- Chassis and underside of a 296 g toy robot; 200,000 a year.
- Datum: middle of the wheel axle, y to the back, z up. Floor at z −27.5.
- Gear case: base 45 wide at z −17.9; screwed through its front face, y −9.7, at z −7.
- Cell holder: 34.8 x 12.7 x 50.7 upright, centred at y 19.35, bottom at z −20.9. A groove in its back at x 5.4, 1.9 wide and 2.5 deep, runs from its top down to z −10.5 for a key that keeps a reversed holder out. It leaves downward, pushed by a 7.6 mm spring above it.
- Cover: 41 x 17, centred at y 19.45; M2 insert at x 24.3.
- Two contacts screwed at x ±10.8, y 31.8, z −14.5.
- Roller: 18 x 5.4 on a 2 mm pin at y 38.5, z −18.5; pulled with 90 N.
- Body shells: opening 60.6 wide; screws at x ±26.5, z −8.3, with y −3.6 to −1.8 free for this part; two 1.1 mm prongs from behind at x ±1.8, z −7.3 to −2.5.
- Centre of mass 6 behind the axle, 56 above the floor. A stop from 0.217 m/s must not tip the toy forward.

One ABS moulding carries gearbox, cells and roller, so they keep their places without brackets. It pulls straight down; only the bore for the roller's pin needs a slide. The floor is 1.7 mm thick.

The bay is 35.4 x 13.4 at its roof and widens downward by 0.6 degrees a side, so the deep core releases and the holder drops out freely. Its walls are 1.3 mm.

The stop carries energy for a 2.4 mm rise, while tipping over the wheels needs 0.6. Two toes of 3 mm radius, 15.5 mm ahead of the axle and 1.2 mm off the floor, raise that to 3.1 mm.

The roller runs in a fork about 10 mm wide, with its pin pressed into a 1.97 mm bore. A hood on the fork takes the two prongs with 0.2 mm above them, so a pull on the roller passes into the rear shell. Lugs slotted from below take the body screws, and two cradles locate the gear case. Twelve slots cross the front.

CAD program (CadQuery, mm):

```python
"""Belly plate. The chassis: it carries the gearbox, the battery bay, the follower's fork, the skids and the lugs for the body screws."""

import math
import cadquery as cq

WALL = 1.7
DRAFT = 0.6
SEAM = 0.1
RIGHT, BACK, UP = cq.Vector(1, 0, 0), cq.Vector(0, 1, 0), cq.Vector(0, 0, 1)
SIDES = (1, -1)
BOSS_D = 4.6
PILOT_D = 1.75
CLEAR_D = 2.4
TYRE_R = 27.5
BODY_ROWS = ((-23, 32.5, 14.5, 31, 0.8, 3.5), (-20.5, 33, 18, 34.5, 0.8, 3.2), (-17, 33.3, 21.3, 37.5, 0.8, 2), (-12, 33.4, 24.6, 40.3, 0.8, 0.5),
             (-6, 33.5, 27, 42, 0.8, 0), (0, 33.5, 28.1, 43, 0.75, 0), (7, 33.5, 28.3, 43.3, 0.7, 0), (14, 33.4, 27, 43.3, 0.6, 0), (21, 32.8, 24.8, 43, 0.45, 0),
             (27, 31, 22.8, 42, 0.35, 0), (31.5, 29, 21.5, 40.8, 0.3, 0), (34.5, 27.8, 20.4, 39.5, 0.3, 0), (37, 26, 18.6, 37.5, 0.3, 0))
BACK_FULLNESS = 0.35
BODY_DRAFT = 1.1
BELLY_X, BELLY_FRONT_TOP, BELLY_REAR_TOP, BELLY_CORNER, BELLY_BOTTOM = 30.3, -11.2, -14, 10, -22.5
SKID_X, SKID_Y, SKID_R, SKID_WIDE, SKID_CLEAR = 28, -15.5, 3, 2, 1.2
BELLY_SLOTS, SLOT_PITCH, SLOT_WIDE, SLOT_Y = 12, 3.5, 1.7, (-20.6, -13)
BODY_SCREW, CASE_EAR, LUG_T = (26.5, -8.3), 1.8, 1.8
FOLLOWER_R, FOLLOWER_WIDE, FOLLOWER_Y, FOLLOWER_PIN_D, FORK_X, FORK_TOP = 9, 5.4, 38.5, 2, 5, -7.3
FOLLOWER_Z = FOLLOWER_R - TYRE_R
HOOD_Y, HOOD_WIDE, HOOD_HIGH, HOOD_WALL, HOOD_DRAFT = (35, 39.7), 5.2, 5, 1.5, 3
HOOD_CEILING = FORK_TOP + HOOD_HIGH
CASE = ((22.5, -17.9), (22.5, -4.2), (26.9, -4.2), (26.9, 9), (25.3, 9), (25.3, 25.4))
CASE_DEEP = 9.4
MOUNT_Z = -7
MOUNT_FACE = -CASE_DEEP - 0.3
CRADLE_Y = 6.5
CELL_LONG = 44.3
CELL_PITCH = 10.8
CELL_SPRING = 3.4
STRIP = 0.3
CARRIER_Y = (13, 24.6)
CARRIER_WALL = 1.2
CARRIER_LOW = -20.9
KEY_X = CELL_PITCH / 2
CARRIER_BACK = CARRIER_Y[1] + 1.1  # stands 0.8 above the terminals, so that no coin or pin can bridge them
CARRIER_HALF = (CELL_LONG + CELL_SPRING) / 2 + STRIP + CARRIER_WALL
CARRIER_Z = CARRIER_LOW + CARRIER_HALF
EJECTOR_TOP = CARRIER_Z + CARRIER_HALF + CELL_SPRING
BAY, BAY_Y, BAY_TOP, BAY_WALL = (35.4, 13.4), 19.45, 30, 1.3
COVER = (41, 17)
COVER_T = 1.5
COVER_SCREW_X = 24.3
TONGUE_WIDE = 8
COVER_TOP, INSERT_SEAT, INSERT_D, INSERT_LONG = -18.7, -16.2, 3, 3
EJECTOR, EJECTOR_D, EJECTOR_WIRE = (0, 18.5), 7.6, 0.45
CONTACT_Y, CONTACT_Z, CONTACT_WIDE = 31.8, -14.5, 4.8


def slope(angle):
    return math.tan(math.radians(angle))


def post(tip, way, long, d, draft=DRAFT):
    """A boss or a hole, d across at its tip, that widens along way."""
    if not draft:
        return cq.Workplane(obj=cq.Solid.makeCylinder(d / 2, long, cq.Vector(tip), way))
    return cq.Workplane(obj=cq.Solid.makeCone(d / 2, d / 2 + long * slope(draft), long, cq.Vector(tip), way))


def blade(tip, way, long, wide, high, draft=DRAFT):
    """A rib or a slot, wide x high at its tip, that widens along way."""
    grow = long * slope(draft)
    plane = cq.Plane(origin=tip, xDir=RIGHT, normal=RIGHT.cross(way))
    return cq.Workplane(plane).wedge(wide, long, high, -grow, -grow, wide + grow, high + grow, centered=(True, False, True))


def pilot(mouth, way, deep, d=PILOT_D):
    """The blind hole for a tapping screw, with its lead-in."""
    return post(mouth, way, deep, d + 0.1, -DRAFT).union(post(mouth, way, 0.3, d + 0.6, -45))


def bar(x, y, z):
    """The box between three pairs of limits."""
    return cq.Workplane("XY", origin=(min(x), min(y), min(z))).box(*(abs(b - a) for a, b in (x, y, z)), centered=False)


def even(rows, count):
    """Rows at even steps, on curves through the given ones that never overshoot them."""
    steps = [math.hypot(b[0] - a[0], max(abs(v - u) for u, v in zip(a[1:], b[1:]))) for a, b in zip(rows, rows[1:])]
    rates = [[(v - u) / h for u, v in zip(a, b)] for a, b, h in zip(rows, rows[1:], steps)]
    slopes = [rates[0], *([2 * p * q / (p + q) if p * q > 0 else 0 for p, q in zip(a, b)] for a, b in zip(rates, rates[1:])), rates[-1]]
    out = []
    for i in range(count):
        s, k = i * sum(steps) / (count - 1), 0
        while k < len(steps) - 1 and s > steps[k]:
            s, k = s - steps[k], k + 1
        t, h = s / steps[k], steps[k]
        out.append([(1 + 2 * t) * (1 - t) ** 2 * a + t * (1 - t) ** 2 * h * p + t * t * (3 - 2 * t) * b + t * t * (t - 1) * h * q for a, b, p, q in zip(rows[k], rows[k + 1], slopes[k], slopes[k + 1])])
    return out


def quarter(z, half_wide, deep, fullness, hollow, side, way):
    lean = deep * slope(BODY_DRAFT)
    poles = [(half_wide, 0), (half_wide - lean * fullness, deep * fullness), (half_wide - lean, deep), (half_wide - lean, deep), (half_wide * fullness, deep - hollow), (0, deep - hollow)]
    return cq.Edge.makeBezier([cq.Vector(side * x, way * y, z) for x, y in poles])


def drum(way, inset=0):
    """The front (-1) or rear (1) half of the body's skin, or what lies an inset under it, which runs out past the seam."""
    rows, sections = even(BODY_ROWS, 16), []
    for k, (z, half_wide, front, back, fullness, hollow) in enumerate(rows):
        before, after = rows[max(k - 1, 0)], rows[min(k + 1, len(rows) - 1)]
        across = [inset * math.hypot(1, (after[i] - before[i]) / (after[0] - before[0])) for i in (1, 2, 3)]
        x = half_wide - across[0]
        shape = (front - across[1], fullness, hollow) if way < 0 else (back - across[2], BACK_FULLNESS, 0)
        closing = [(x, 0, z), (x, -way * inset, z), (-x, -way * inset, z), (-x, 0, z)] if inset else [(x, 0, z), (-x, 0, z)]
        seam = cq.Wire.makePolygon([cq.Vector(*p) for p in closing], close=False)
        sections.append(cq.Wire.assembleEdges([quarter(z, x, *shape, 1, way), quarter(z, x, *shape, -1, way), *seam.Edges()]))
    return cq.Workplane(obj=cq.Solid.makeLoft(sections))


def belly_opening(way, grow=0):
    """What the belly plate takes of the front or the rear shell."""
    top = BELLY_FRONT_TOP if way < 0 else BELLY_REAR_TOP
    corner = BELLY_CORNER + grow if way < 0 else 6 + grow
    outline = cq.Sketch().rect(2 * (BELLY_X + grow), 24 + 2 * grow).vertices().fillet(corner)
    plane = cq.Plane(origin=(0, 0, top - 12), xDir=RIGHT, normal=BACK * way)
    return cq.Workplane(plane).placeSketch(outline).extrude(50, taper=DRAFT)


def cover_slab(low, high, grow=0):
    plate = (
        cq.Workplane("XY", origin=(0, BAY_Y, low))
        .rect(COVER[0] + 2 * grow, COVER[1] + 2 * grow)
        .extrude(high - low)
        .edges("|Z")
        .fillet(1.5 + grow)
    )
    wide = 7.4 + 2 * grow
    ear = cq.Workplane("XY", origin=(COVER_SCREW_X - 3, BAY_Y, low)).slot2D(6 + wide, wide).extrude(high - low)
    return plate.union(ear)


def bay_room():
    """The carrier's room; the rib in its back wall keeps a reversed carrier out."""
    deep = BAY_TOP - BELLY_BOTTOM
    key = blade((KEY_X, CARRIER_BACK, 3), UP, BAY_TOP - 2, 1, 3.4)
    return blade((0, BAY_Y, BAY_TOP), -UP, deep, *BAY).cut(key)


def ejector_pocket():
    """A spring on this pocket's peg holds the carrier against the cover, and pushes it out when the cover is off."""
    top = (*EJECTOR, EJECTOR_TOP)
    return post(top, -UP, 3.6, EJECTOR_D + 0.8, 2).cut(post(top, -UP, 1.2, EJECTOR_D - 2 * EJECTOR_WIRE + 0.1, 0))


def fork_hood():
    """Stands on the fork, just inside the rear shell."""
    front, back = HOOD_Y[0] - HOOD_WALL, HOOD_Y[1]
    return blade((0, (front + back) / 2, HOOD_CEILING + HOOD_WALL), -UP, HOOD_HIGH + HOOD_WALL + 0.5, HOOD_WIDE + 2 * HOOD_WALL, back - front)


def hood_room():
    """Opens to the back for the prongs, and down into the follower's pocket for its core."""
    front, back = HOOD_Y[0], HOOD_Y[1] + 0.05
    return blade((0, (front + back) / 2, HOOD_CEILING), -UP, HOOD_HIGH + 1.5, HOOD_WIDE, back - front, HOOD_DRAFT)


def belly_hollows():
    """What opens downward in the belly plate."""
    screw = (COVER_SCREW_X, BAY_Y, INSERT_SEAT)
    lug_slots = [blade((side * BODY_SCREW[0], -CASE_EAR - LUG_T / 2, BODY_SCREW[1] + CLEAR_D / 2), -UP, 17, CLEAR_D, LUG_T + 0.4) for side in SIDES]
    return [bay_room(), cover_slab(BELLY_BOTTOM - 1, BELLY_BOTTOM + COVER_T, 0.15), *lug_slots,
            post((COVER_SCREW_X, BAY_Y, COVER_TOP), -UP, 3, 7.3, 2), post(screw, -UP, INSERT_SEAT - COVER_TOP, 4.6, 2), post(screw, UP, INSERT_LONG, INSERT_D, 0), ejector_pocket(),
            bar((-COVER[0] / 2 - 0.15, -17), (BAY_Y - TONGUE_WIDE / 2 - 0.2, BAY_Y + TONGUE_WIDE / 2 + 0.2), (BELLY_BOTTOM, BELLY_BOTTOM + 3.3)),
            blade((0, FOLLOWER_Y + 1, FORK_TOP - 1.4), -UP, 16, FOLLOWER_WIDE + 0.5, 2 * FOLLOWER_R + 3), hood_room()]


def belly_slots():
    return [blade(((k - (BELLY_SLOTS - 1) / 2) * SLOT_PITCH, sum(SLOT_Y) / 2, -13), -UP, 11, SLOT_WIDE - 0.15, SLOT_Y[1] - SLOT_Y[0]) for k in range(BELLY_SLOTS)]


def contact_slots():
    return [blade((side * CELL_PITCH, CARRIER_BACK + 1.2, CONTACT_Z + 3), UP, 45, CONTACT_WIDE + 0.5, 4) for side in SIDES]


def follower_bore():
    return post((-FORK_X - 1, FOLLOWER_Y, FOLLOWER_Z), RIGHT, 2 * FORK_X + 2, FOLLOWER_PIN_D - 0.03, 0)


def skid(side):
    """A round toe under the belly's front corner."""
    low = SKID_CLEAR - TYRE_R
    front, back = (SKID_Y - SKID_R - 0.6, -18.2), (-5, BELLY_BOTTOM + 0.5)

    def touch(point, turn):
        """Where the line from a point touches the toe's circle."""
        y, z = point[0] - SKID_Y, point[1] - low - SKID_R
        angle = math.atan2(z, y) + turn * math.acos(SKID_R / math.hypot(y, z))
        return SKID_Y + SKID_R * math.cos(angle), low + SKID_R + SKID_R * math.sin(angle)

    toe = (
        cq.Workplane("YZ")
        .moveTo(*front)
        .lineTo(*touch(front, 1))
        .threePointArc((SKID_Y, low), touch(back, -1))
        .lineTo(*back)
        .close()
        .extrude(side * BELLY_X)
    )
    return toe.intersect(blade((side * SKID_X, SKID_Y, low - 0.1), UP, 10, SKID_WIDE, 30, 1))


def gearbox_seat():
    """Two cradles that the gearbox drops into, and the forked lug that it is screwed to."""
    (wide, bottom), down = CASE[0], BELLY_BOTTOM + WALL - 0.5
    cradles = [blade((0, y, bottom + 4), -UP, bottom + 4 - down, 2 * wide + 5, 1).cut(blade((0, y, bottom + 0.05), UP, 5, 2 * wide, 3, 8)) for y in (CRADLE_Y, -CRADLE_Y)]
    y, top = MOUNT_FACE - LUG_T / 2, MOUNT_Z + 2.6
    return [*cradles, blade((0, y, top), -UP, top - down, 6.2, LUG_T - 0.06).cut(blade((0, y, MOUNT_Z - CLEAR_D / 2), UP, 5, CLEAR_D, 3, 2))]


def above(z):
    return bar((-50, 50), (-50, 60), (z, 50))


floor = BELLY_BOTTOM + WALL
contacts = [(side * CELL_PITCH, CONTACT_Y, CONTACT_Z) for side in SIDES]
waist = cq.Vector(0, 35, BELLY_REAR_TOP)

cheeks = [blade(waist, way, 8, 2 * FORK_X, 30, -DRAFT) for way in (UP, -UP)]
inner = blade(waist - UP * 8, UP, 8, 2 * FORK_X + 0.2, 30, -DRAFT).intersect(drum(1, WALL / 2))
fork = (
    cq.Workplane("YZ")
    .polyline([(26, -21.5), (41, -21.5), (42.9, -18.5), (43, BELLY_REAR_TOP), (42.9, FORK_TOP), (26, FORK_TOP)])
    .close()
    .extrude(FORK_X + 1, both=True)
    .intersect(cheeks[0].union(cheeks[1]).union(inner))
)

belly = cq.Workplane("XY")
for way in SIDES:
    pan = drum(way).intersect(belly_opening(way, -SEAM)).intersect(above(BELLY_BOTTOM))
    if way < 0:
        for side in SIDES:
            pan = pan.union(skid(side))
    belly = belly.union(pan.cut(drum(way, WALL).intersect(above(floor))))

for solid in [
    fork, fork_hood(), *gearbox_seat(),
    blade((0, BAY_Y, BAY_TOP + BAY_WALL), -UP, BAY_TOP + BAY_WALL - floor + 0.5, BAY[0] + 2 * BAY_WALL, BAY[1] + 2 * BAY_WALL),
    cover_slab(floor - 0.5, floor + 1.2, 1.3),
    *[post((COVER_SCREW_X, BAY_Y, top), -UP, top + 0.5 - floor, d, 1) for top, d in ((COVER_TOP + 1.3, 9.4), (INSERT_SEAT + INSERT_LONG, 6.8))],
    post((*EJECTOR, EJECTOR_TOP + 1), -UP, 3.5, EJECTOR_D + 2.9, 2),
    *[post(tip, -UP, 6.6, BOSS_D) for tip in contacts],
    *[blade((side * BODY_SCREW[0], -CASE_EAR - LUG_T / 2, -5), -UP, -4.5 - floor, 6.2, LUG_T - 0.1) for side in SIDES],
]:
    belly = belly.union(solid)

for hollow in [
    *belly_hollows(), *belly_slots(), *contact_slots(), follower_bore(),
    *[pilot(tip, -UP, 5.4, 1.6) for tip in contacts],
    bar((-24, -19.8), (BAY_Y - TONGUE_WIDE / 2 - 0.2, BAY_Y + TONGUE_WIDE / 2 + 0.2), (floor, floor + 2)),
]:
    belly = belly.cut(hollow)

result = belly
```
